- Carries and turns one half-width roller of a pool robot. x runs along the axle from the robot's middle.
- Inner end: plain plastic bearing, 8.2 mm bore, x 0 to 9. A second axle enters it from the other side.
- Inner roller hub: a 2 mm web with an 8.15 mm hole at x 12 to 14, then a hexagon socket, 10.15 mm across flats, to x 30. A DIN 6799 clip, size 6, keeps it from sliding inward.
- Outer hub and belt wheel: the same hexagon, x 142 to 161 and 161 to 182.8. An M5 screw and washer retain the wheel, which should keep a little end play.
- Torque: 5 N m at worst, at 45 rpm.
- Submerged in chlorinated water with sand.
- 48,000 a year.

Three of the four neighbours have hexagon sockets, so the axle is 10 mm hexagon bar and only its ends need turning. In 316 steel it stands pool water without plating. Taken on the inscribed circle, less the 5 mm thread, 5 N m gives 16 × 5000 / (π × 10³ × 0.94) = 27 MPa.

The inner 12.8 mm are turned to 7.96 mm for the bearing. The step at x 14 stops the hub's web on one side, and a 6 mm groove at x 11 takes the clip on the other.

The axle starts at x 1.2, so two facing ends never touch. It finishes at x 183.2, which is 0.4 mm beyond the wheel. The washer thus tightens on steel and the wheel keeps its play. The M5 thread is 12 mm deep.

The model, in build123d:

```python
"""Axle. It lies along Z, which is the brief's x; Z is 0 in the robot's middle."""

from math import cos, radians
from build123d import *

HEX = 10
JOURNAL_D = 8
AXLE_X, SHOULDER_X, CLIP_X = (1.2, 183.2), 14, 11
CUT = Mode.SUBTRACT


def hexagon(flats):
    def outline(inset):
        with BuildSketch() as plan:
            RegularPolygon(flats / 2 - inset, 6, major_radius=False)
        return plan.sketch

    return outline


def profile(points, on=Plane.XY, radius=0):
    with BuildSketch() as plan:
        with BuildLine():
            Polyline(*points, close=True)
        make_face()
        if radius:
            fillet(plan.vertices(), radius)
    return on.location * plan.sketch


def turned(points, on=Plane.XY, mode=Mode.ADD):
    """A revolve of (radius, height) points about the Z of a plane."""
    revolve(on.location * profile(points, Plane.XZ), Axis(on.origin, on.z_dir), mode=mode)


def clip_groove(groove, z):
    d, width = groove
    turned([(d / 2, z), (d, z), (d, z + width), (d / 2, z + width)], mode=CUT)


def hex_bar(z0, z1):
    extrude(Pos(0, 0, z0) * hexagon(HEX)(0), z1 - z0)


AXLE_THREAD, CLIP_GROOVE = (5, 12), (6, 0.75)  # M5; groove for DIN 6799 size 6
HEX_R = HEX / 2 / cos(radians(30))

(tip, end), r = AXLE_X, JOURNAL_D / 2 - 0.02
with BuildPart() as axle:
    hex_bar(tip, end)
    turned([(0, tip), (r - 0.5, tip), (r, tip + 0.5), (r, SHOULDER_X), (HEX_R + 1, SHOULDER_X), (HEX_R + 1, end - 2), (HEX_R - 1, end), (0, end)], mode=Mode.INTERSECT)
    clip_groove(CLIP_GROOVE, CLIP_X)
    d, depth = AXLE_THREAD
    turned([(0, end), (d / 2, end), (d / 2, end - depth), (2.1, end - depth), (2.1, end - depth - 3), (0, end - depth - 4.25)], mode=CUT)

result = axle.part
```
